At the end of our welding arm, tools bolt to an ISO 9409-1-50-4-M6 face: four M6 on a 50 circle, a 31.5 recess and a 6 mm dowel. Our tool's foot is 72 across. Please design the part that offers this face. The arm's wrist drives can load it with 70 N m.

Behind it is a button ring, 96 across, with a 91 bore 2 mm deep in its front, ending in a flat seat. Four M4 threads lie on an 84 circle at 0, 90, 180 and 270°. On the seat lies a round circuit board, 76 × 1.6, and a 3 mm pin stands 6 out of the seat at radius 38.5, 225°, counted anticlockwise as seen from the wrist's side. A clear light ring, 96 outside, 91.2 inside and 6.9 high, lies on the button ring's front; it must carry no load, and the board's lamps must shine into it. Leads pass through the middle. 300 a year.

The tool's load has to bypass the light ring. So the flange has a 91 spigot that reaches through that ring, centres in the button ring's bore and bears on its seat. The light ring sits loosely round it.

It is turned from 6061-T6 bar. The front plate is 10 thick, which gives the M6 threads 1.7 diameters. Under 70 N m, a 72 mm tool foot pivots on its edge and the two far screws pull 70 / (2 × 0.054) = 0.65 kN each.

The spigot is hollow, 72 inside, with a 2.1 mm step for the board. Boards vary by 10%, and in a step of 1.6 one of 1.76 would keep the flange 0.16 off its seat, so that the tool's load would go through the board. A ring of soft foam stuck into the step, 1 thick and cut away at the pin, fills the 0.34 to 0.66 left and holds the board against the seat. Eight 5 mm holes through its wall let the light out, between the four countersunk M4 screws. A 3.1 hole takes the pin, so the dowel always points the same way. Leads pass through a 14 mm bore.

The model, in build123d:

```python
"""Tool flange. z = 0 is the face for the tool, and z runs out toward the tool: seen from there, the pin's 225° becomes 135°."""

import math
from build123d import *

CLEAR = {3: 3.4, 4: 4.5, 5: 5.5, 6: 6.6, 8: 9, 10: 11, 12: 13, 16: 17}  # clearance holes
SUNK_HEAD = 2.24  # ISO 10642 head, in diameters
FIT = 0.04
LEAD_IN = 0.5
BOARD = 1.6
BOARD_ROOM = 0.5  # the step is so much deeper, for thick boards and a ring of soft foam
RING = 96
RING_BORE = 72
LIGHT_HEIGHT = 7
FLANGE = 10
RING_CIRCLE = 84
TOOL_BOARD = 76
FLANGE_SPIGOT = 91
FLANGE_PILOT = 2
LIGHT_HOLE = 5
LIGHT_ANGLES = [22.5 + 45 * k for k in range(8)]
FLANGE_BACK = FLANGE + LIGHT_HEIGHT + FLANGE_PILOT
RING_ANGLES = (0, 90, 180, 270)
ISO_CIRCLE, ISO_PILOT, ISO_RECESS, ISO_PIN, ISO_ANGLES = 50, 31.5, 6, 6, (45, 135, 225, 315)  # ISO 9409-1-50-4-M6
TOOL_WAY, KEY_PIN, KEY_AT, KEY_DEPTH = 14, 3, (38.5, 225), 6  # one pin clocks board and flange
DOWN = (Align.CENTER, Align.CENTER, Align.MAX)
FLIP = Rot(180, 0, 0)


def polar(radius, angle):
    return radius * math.cos(math.radians(angle)), radius * math.sin(math.radians(angle))


def circle_of(diameter, angles):
    return [polar(diameter / 2, a) for a in angles]


def radial(radius, angle, z):
    """A place on a barrel, with its z pointing outward."""
    return Rot(0, 0, angle) * Pos(radius, 0, z) * Rot(0, 90, 0)


def outline(points, plane=Plane.XY):
    """A closed sketch; a third number rounds that corner, or chamfers it if negative."""
    turn = sum(a[0] * b[1] - a[1] * b[0] for a, b in zip(points, points[1:] + points[:1]))
    with BuildSketch(plane) as sketch:
        Polygon(*[p[:2] for p in points[::1 if turn > 0 else -1]], align=None)
        for x, y, size in (p for p in points if len(p) > 2):
            corner = sketch.vertices().sort_by_distance((x, y, 0))[0]
            fillet(corner, size) if size > 0 else chamfer(corner, -size)
    return sketch.sketch


def section(points):
    """Half a round piece, as (radius, z)."""
    return outline(points, Plane.XZ)


def holes(places, diameter, depth):
    """Holes down each place's z."""
    with Locations(*places):
        Cylinder(diameter / 2, depth, align=DOWN, mode=Mode.SUBTRACT)


def sunk(places, size, depth, below=0):
    """Countersunk holes for ISO 10642 heads that lie so far below the face."""
    with Locations(*places):
        CounterSinkHole(CLEAR[size] / 2, SUNK_HEAD * size / 2 + below, depth, 90)


def on(points, z, way=1):
    """Places at height z on a face that looks up (1) or down (-1)."""
    return [Pos(x, y, z) * (Rot() if way > 0 else FLIP) for x, y in points]


def flange_profile():
    """The spigot reaches through the light ring, is piloted and seated in the button ring, and holds the board."""
    pilot, seat, ledge = (FLANGE_SPIGOT - FIT) / 2, TOOL_BOARD / 2 + 0.2, BOARD + BOARD_ROOM - FLANGE_BACK
    return [(ISO_PILOT / 2, 0, -LEAD_IN), (RING / 2, 0, -1), (RING / 2, -FLANGE, -0.3), (pilot, -FLANGE), (pilot, -FLANGE_BACK, -LEAD_IN), (seat, -FLANGE_BACK), (seat, ledge), (RING_BORE / 2, ledge),
            (RING_BORE / 2, -FLANGE), (TOOL_WAY / 2, -FLANGE, -LEAD_IN), (TOOL_WAY / 2, -ISO_RECESS, -LEAD_IN), (ISO_PILOT / 2, -ISO_RECESS)]


FLANGE_KEY = Pos(0, 0, -FLANGE_BACK) * FLIP * Pos(*polar(*KEY_AT))
LIGHT_HOLES = [radial(FLANGE_SPIGOT / 2, a, -FLANGE - LIGHT_HEIGHT / 2) for a in LIGHT_ANGLES]

with BuildPart() as flange:
    revolve(section(flange_profile()))
    sunk(on(circle_of(RING_CIRCLE, RING_ANGLES), 0), 4, FLANGE_BACK, 0.1)
    holes(on(circle_of(ISO_CIRCLE, ISO_ANGLES), 0), 6, FLANGE)
    holes([(ISO_CIRCLE / 2, 0, 0)], ISO_PIN, ISO_RECESS + 1)
    holes([FLANGE_KEY], KEY_PIN + 0.1, KEY_DEPTH + 1)
    holes(LIGHT_HOLES, LIGHT_HOLE, (FLANGE_SPIGOT - RING_BORE) / 2 + 1)

result = flange.part
```
